- Last moving piece of a robot arm: joint 6 drives it, and tools bolt to it.
- Datum: front face of joint 6's output bearing, z = 0, z toward the tool. The tool face lies at z = 27.
- Tool side: ISO 9409-1-50-4-M6, so four M6 on a 50 mm circle, a 31.5 H7 recess and a 6 mm dowel on the same circle. Screws enter 8 mm at most.
- Joint side: the bearing's inner ring has a 31 mm seat 1.5 mm deep. Behind it the gear's flexible cup has a 12 mm bore from z = -10 to -13, and six M4 × 20 screws of class 12.9 come forward from z = -13 on an 18 mm circle.
- A 10 mm wire tube on the axis ends at z = 10.5. Its cores need slack, and lead to an 8 mm panel socket at the side, 270 degrees from the dowel, z = 16.
- The arm's skin beside it is 75 mm across and stands still.
- 36 N m peak, 5 kg payload; 120 a year.

Nearly every face here is round about one axis, so the flange is turned from 6061 bar, then drilled, tapped, reamed and anodised.

Two spigots at the back are cut in one setting. The long one, 11.98 mm, centres the gear's cup, and the short one, 30.98 mm, sits in the bearing. The six screws find 8.5 mm of thread, over twice their diameter. At about 6.5 kN each and a friction of 0.15 they hold 6 × 6,500 × 0.15 × 0.009 = 53 N m, against 36.

The body is 75 mm across, flush with the arm, and starts at z = 1, so it turns 1 mm clear of the joint. Behind the ISO recess a 29.5 mm chamber goes down to z = 10.5, where the tube ends. The wires coil there before they reach the socket's hole in the side. The M6 threads are blind, and deep enough for 8 mm of screw.

CAD program (CadQuery, mm):

```python
"""Tool flange."""

import cadquery as cq

WRIST_ALONG = 97

SKIN = 75  # barrel and band
RACE = 39  # crossed-roller bearing: race, width
BEARING_WIDTH = 10
PILOT = 12  # flexspline: pilot bore, screw circle, and its screws' count and size
BOSS_CIRCLE = 18
BOSS_SCREWS = 6
BOSS_SCREW = 4

PILOT_PLAY = 0.02
PILOT_LENGTH = 2.7
TUBE = 10
TUBE_FRONT = 10.5
PILOT_DEPTH = 1.5
FLANGE_FRONT = WRIST_ALONG - 70
ISO_CIRCLE, ISO_RECESS, ISO_DOWEL, ISO_BOLTS = 50, 31.5, 6, [45, 135, 225, 315]  # ISO 9409-1-50-4-M6
TOOL_SOCKET, TOOL_SOCKET_Z = 8, 16
CHAMFER = 0.4

PITCH = {2: 0.4, 2.5: 0.45, 3: 0.5, 4: 0.7, 5: 0.8, 6: 1, 8: 1.25, 10: 1.5}


def blind(d, engaged):
    """Sizes of a blind tapped hole for a screw that goes so far in."""
    tapped = round(engaged + 1.5 * PITCH[d] + 0.15, 1)
    return d, round(tapped + 1.5 * PITCH[d] + 0.15, 1), tapped


def drill(d, depth, tapped=0):
    """The solid to subtract for a hole in the front face, on the z axis. A thread stands at its major diameter, with the tap drill running on below it."""
    core = (d - PITCH[d] if tapped else d) / 2
    tool = cq.Workplane("XZ", origin=(0, 0, FLANGE_FRONT)).moveTo(0, 1).lineTo(d / 2, 1)
    if tapped:
        tool = tool.lineTo(d / 2, -tapped).lineTo(core, -tapped)
    return (
        tool.lineTo(core, -depth)
        .lineTo(0, -depth - 0.6 * core)
        .close()
        .revolve(360, (0, 0), (0, 1))
    )


# Two spigots, turned in one setting: the long one centres the flexspline, the short one sits in the output bearing.
back = -BEARING_WIDTH - PILOT_LENGTH
long_spigot = (PILOT - PILOT_PLAY) / 2
short_spigot = (RACE - 8 - PILOT_PLAY) / 2

outline = [
    (TUBE / 2, back),
    (long_spigot - CHAMFER, back),
    (long_spigot, back + CHAMFER),
    (long_spigot, -PILOT_DEPTH),
    (short_spigot - CHAMFER, -PILOT_DEPTH),
    (short_spigot, -PILOT_DEPTH + CHAMFER),
    (short_spigot, 1),
    (SKIN / 2 - CHAMFER, 1),
    (SKIN / 2, 1 + CHAMFER),
    (SKIN / 2, FLANGE_FRONT - CHAMFER),
    (SKIN / 2 - CHAMFER, FLANGE_FRONT),
    (ISO_RECESS / 2 + CHAMFER, FLANGE_FRONT),
    (ISO_RECESS / 2, FLANGE_FRONT - CHAMFER),
    (ISO_RECESS / 2, FLANGE_FRONT - 6),
    (ISO_RECESS / 2 - 1, FLANGE_FRONT - 6),
    (ISO_RECESS / 2 - 1, TUBE_FRONT),
    (TUBE / 2, TUBE_FRONT),
]
piece = cq.Workplane("XZ").polyline(outline).close().revolve(360, (0, 0), (0, 1))

# For screws of class 12.9, whose grip carries 1.4 times the peak torque or more.
boss_holes = (
    cq.Workplane("XY", origin=(0, 0, TUBE_FRONT))
    .polarArray(BOSS_CIRCLE / 2, 0, 360, BOSS_SCREWS)
    .circle(BOSS_SCREW / 2)
    .extrude(-(TUBE_FRONT + PILOT_DEPTH + 1))
)
piece = piece.cut(boss_holes)

bolt_hole = drill(*blind(6, 8)).translate((ISO_CIRCLE / 2, 0, 0))
for angle in ISO_BOLTS:
    piece = piece.cut(bolt_hole.rotate((0, 0, 0), (0, 0, 1), angle))

piece = piece.cut(drill(ISO_DOWEL, 7).translate((ISO_CIRCLE / 2, 0, 0)))

tool_socket = (
    cq.Workplane("XZ", origin=(0, 0, TOOL_SOCKET_Z))
    .circle(TOOL_SOCKET / 2)
    .extrude(SKIN / 2 + 1)
)
result = piece.cut(tool_socket)
```
